- What it does: a feeler on a toy insect's head, which quivers as the toy shakes. At least 50 mm must show, no thicker than 1 mm, in black.
- Seat: a groove about 0.39 mm wide in the lower shell. From 1.5 mm behind the nose it runs straight back to a corner 5.2 mm behind the nose and 1.2 mm off the centre line, then turns 90° outward for 2.8 mm, with a 0.8 mm centre-line radius. A tongue of the upper shell closes it from above.
- The groove's plane falls 7° toward the outside. Its corner is 8.25 mm above the floor, and the body stands 6° nose down.
- Room: 45 mm to each side of the centre line and 27 mm ahead of the nose, clear of the floor.
- Loads: its own shaking, and a 20 N tug without coming out.
- Number: 1,000,000 a year, left and right together.

With only 27 mm ahead of the nose, 50 mm of feeler has to curl. Spring steel wire, bent on a wire former and painted, keeps that curl while it shakes.

The wire is 0.4 mm thick, so it wedges in the 0.39 mm groove. Its 2.8 mm hook follows the groove's outward turn: it stops the feeler from twisting, sets the 7° hang and takes the tug. Straightening the hook's 0.8 mm bend takes about 0.0107 x 1,800 / 0.8 = 24 N, little more than the 20 N asked, so the pull has to be tested.

From the nose the wire bends 15° at 3 mm radius, then 30° at 26 mm and 136° at 18 mm, and ends in a closed loop 2 mm across. That shows 57 mm of wire up to the loop, yet reaches only 18 mm ahead and 39 mm from the centre line. Its lowest point stays about 2 mm above the floor.

Hook, curl and loop share one plane, so the same piece, turned over, fits the other side. The ends have a 0.1 mm chamfer. That alone wouldn't make the free tip safe: a bare 0.4 mm wire end slips into the slot of about 1.0 x 1.15 mm of the toy trade's sharp-point gauge, and can hurt an eye. Hence the loop. It bends 270° at 0.8 mm centre-line radius, like the hook, and 0.55 mm of straight then brings the wire's end square against the wire; the model leaves 0.03 mm between them. Even along the slot's diagonal of 1.54 mm, the loop's round edge dips in by at most 1 - √(1 - 0.77²) = 0.36 mm, short of the 0.38 mm at which the gauge begins to feel.

The part in build123d (millimetres):

```python
"""Antenna, drawn flat, without its hang: the hook's corner is at the origin, the nose lies 5.2 ahead of it toward -Y, and +X points outward."""

from functools import cache
from build123d import *

TIP_CHAMFER = 0.1
ANTENNA_D = 0.4
ANTENNA_TIP = 0.55  # closes the loop: the wire's end stops 0.03 short of the wire's side
ANTENNA_SEAT, HOOK_L, HOOK_BEND = 5.2, 2.8, 0.8
CURL = [(3, 15), (26, 30), (18, 136), (0.8, 270)]  # arcs of (radius, angle); the last is the loop that keeps the tip from hurting an eye


@cache
def antenna_curl():
    """The centre line from the nose to the tip."""
    with BuildLine() as path:
        point, heading = (0, -ANTENNA_SEAT), (0, -1)
        for radius, angle in CURL:
            run = JernArc(point, heading, radius, angle)
            point, heading = run @ 1, run % 1
        Line(point, point + heading * ANTENNA_TIP)
    return path.wire()


curl = antenna_curl()
with BuildPart() as wire:
    with BuildLine():
        FilletPolyline((HOOK_L, 0), (0, 0), (0, -ANTENNA_SEAT), radius=HOOK_BEND)
        add(curl)
    with BuildSketch(Plane.YZ.offset(HOOK_L)):
        Circle(ANTENNA_D / 2)
    sweep()
    chamfer(wire.faces().filter_by(GeomType.PLANE).edges(), TIP_CHAMFER)

result = wire.part
```
